Three servo motors on a rental robot each carry an encoder on their rear end, out in the open where people and loads knock against it. Each needs a cover. Heights count from the motor's rear face.
- The rear face is an octagon, 130 mm across flats, with four M4 holes on a 108 mm circle, in line with the flats at 45°.
- The encoder is 56 mm in diameter, central, and 28 mm high.
- Its 16 mm socket stands 50 mm off centre, toward the flat at 0°, and must come through the cover. The plug's nut, 23 mm across, comes down to 28 mm.
- The screws must be reachable from straight behind.
- Flame rating UL 94 V-0. Scratches must not show another colour.
- Three a robot, 4,500 a year.

4,500 a year is enough for a mould, and moulding gives the shell, screw wells and socket collar in one shot. PC-ABS in a V-0 grade is tough enough for knocks, and it is coloured right through.

The shell follows the octagon for the first 9 mm, slopes in to about 75 mm across at 26 mm, and closes at 40 mm. That leaves room round and above the encoder. The wall is 2.5 mm at the rim and the top and thickens to 3 mm on the slope, near enough alike to cool without much warping, and the sides taper to leave the mould.

Each screw sits at the bottom of a well, 9 mm wide and opening to about 10, cut down through the slope. A driver reaches it straight from behind, and the head clamps 2.5 mm of plastic.

A boss round the socket ends at 27 mm, 1 mm below the plug's nut, with a 16.4 mm hole. Three small ribs stand on each of two slopes.

CAD program (build123d, mm):

```python
"""Wrist motor cap.

It stands on the motor's rear face at z = 0, with +Z away from the motor and the encoder's socket on +X.
"""

from math import cos, pi, radians, sin
from typing import NamedTuple
from build123d import *

AXES = {"+X": ((1, 0, 0), (0, 1, 0)), "-X": ((-1, 0, 0), (0, 1, 0)), "+Y": ((0, 1, 0), (1, 0, 0)),
        "-Y": ((0, -1, 0), (1, 0, 0)), "+Z": ((0, 0, 1), (1, 0, 0)), "-Z": ((0, 0, -1), (1, 0, 0))}
CLEARANCE = {4: 4.5, 5: 5.5, 6: 6.6, 8: 9, 10: 11, 12: 13.5, 16: 17.5, 20: 22}  # ISO 273


def facing(axis, x=0, y=0, z=0):
    """The plane through a point that looks along the named axis."""
    normal, across = AXES[axis]
    return Plane((x, y, z), across, normal)


def polar(radius, angle):
    return radius * cos(radians(angle)), radius * sin(radians(angle))


def circle_of(count, d, first=0):
    return [polar(d / 2, first + 360 * k / count) for k in range(count)]


class Key(NamedTuple):
    """A round-ended parallel key on the +X side of a shaft, with its middle at z."""
    shaft: float
    width: float
    height: float
    sunk: float
    length: float
    z: float = 0

    @property
    def floor(self):
        return self.shaft / 2 - self.sunk

    @property
    def roof(self):
        return self.floor + self.height + 0.3


class Motor(NamedTuple):
    """An AC servo's sizes; size is across its flats, and cap is the height of its encoder cap."""
    size: float
    length: float
    flange: float
    pilot: float
    bolt_circle: float
    bolt: int
    shaft_length: float
    key: Key
    cap: float


CENTRE = [(0, 0)]
WRIST_MOTOR = Motor(130, 147, 12, 110, 145, 8, 36, Key(24, 8, 7, 4, 20, 20), 40)
CAP_WALL, CAP_RIM, CAP_SHOULDER, CAP_CROWN, CAP_COLLAR = 2.5, 9, 26, 0.58, 27
CAP_RIBS = [(angle, y) for angle in (90, 270) for y in (-8, 0, 8)]
ENCODER_SOCKET_IN = 15  # from the cap's rim


def cap_spots(motor):
    return circle_of(4, motor.size - 22, 45)


UP = (Align.CENTER, Align.CENTER, Align.MIN)
CUT = Mode.SUBTRACT


def outline(points):
    """A sketch through corners (x, y) or (x, y, radius)."""
    with BuildSketch(mode=Mode.PRIVATE) as sketch:
        flat = [p[:2] for p in points]
        anticlockwise = sum(a[0] * b[1] - a[1] * b[0] for a, b in zip(flat, flat[1:] + flat[:1])) > 0
        Polygon(*(flat if anticlockwise else flat[::-1]), align=None)
        for x, y, radius in (p for p in points if len(p) > 2 and p[2]):
            fillet(sketch.vertices().sort_by_distance((x, y, 0))[0], radius)
    return sketch.sketch


def oblong(x0, x1, y0, y1, radius=0):
    return outline([(x0, y0, radius), (x1, y0, radius), (x1, y1, radius), (x0, y1, radius)])


def regular(sides, across_flats, radius=0):
    return outline([(*p, radius) for p in circle_of(sides, across_flats / cos(pi / sides), 180 / sides)])


def rods(d, z0, z1, plane=Plane.XY, spots=CENTRE, mode=Mode.ADD):
    with Locations(plane.offset(z0)), Locations(*spots):
        Cylinder(d / 2, z1 - z0, align=UP, mode=mode)


def spun(points, plane=Plane.XY, mode=Mode.ADD):
    """Revolves an outline of (radius, height) about the plane's normal."""
    revolve(Plane(plane.origin, plane.x_dir, -plane.y_dir) * outline(points), Axis(plane.origin, plane.z_dir), mode=mode)


def tiers(*sections, plane=Plane.XY, mode=Mode.ADD):
    """A ruled loft through (height, sketch) pairs."""
    loft([plane.offset(z) * sketch for z, sketch in sections], ruled=True, mode=mode)


def socket_spot(motor):
    return motor.size / 2 - ENCODER_SOCKET_IN, 0


def cap_shell(motor, wall):
    """The outside of an encoder cap or, with its wall, the room in it; the screws lie in wells."""
    size, crown = motor.size - 2 * wall, CAP_CROWN * motor.size - 2 * wall
    radius = 5 - wall
    with BuildPart() as shell:
        tiers((0, regular(8, size, radius)), (CAP_RIM - 0.8 * wall, regular(8, size - 0.4, radius)), (CAP_SHOULDER - 0.8 * wall, regular(8, crown, radius)),
              (motor.cap - 4 - 0.5 * wall, regular(8, crown - 3, radius)), (motor.cap - wall, regular(8, crown - 11 + wall, radius)))
        for spot in cap_spots(motor):
            spun([(0, CAP_WALL - wall), (4.5 + wall, CAP_WALL - wall), (5.5 + wall, CAP_SHOULDER + 4), (0, CAP_SHOULDER + 4)], facing("+Z", *spot), CUT)
        tiers(*[(z, oblong(-30, half - wall, wall - half - 5, half + 5 - wall, 5 - wall)) for z, half in ((1, 12.5), (CAP_COLLAR - wall, 11.5))],
              plane=facing("+Z", *socket_spot(motor)))  # boss for the encoder's socket
        for angle, y in () if wall else CAP_RIBS:
            tiers((CAP_RIM, oblong(crown / 2 - 4, crown / 2 + 13, y - 1.2, y + 1.2)), (motor.cap - 7, oblong(crown / 2 - 4, crown / 2 + 2, y - 0.7, y + 0.7)),
                  plane=Plane(Rot(0, 0, angle)))
        if wall:
            spun([(0, 10), (8.5, 10), (8.2, CAP_COLLAR), (0, CAP_COLLAR)], facing("+Z", *socket_spot(motor)))
    return shell.part


motor = WRIST_MOTOR

with BuildPart() as piece:
    add(cap_shell(motor, 0))
    add(cap_shell(motor, CAP_WALL), mode=CUT)
    rods(CLEARANCE[4], 0, CAP_WALL, spots=cap_spots(motor), mode=CUT)

result = piece.part
```
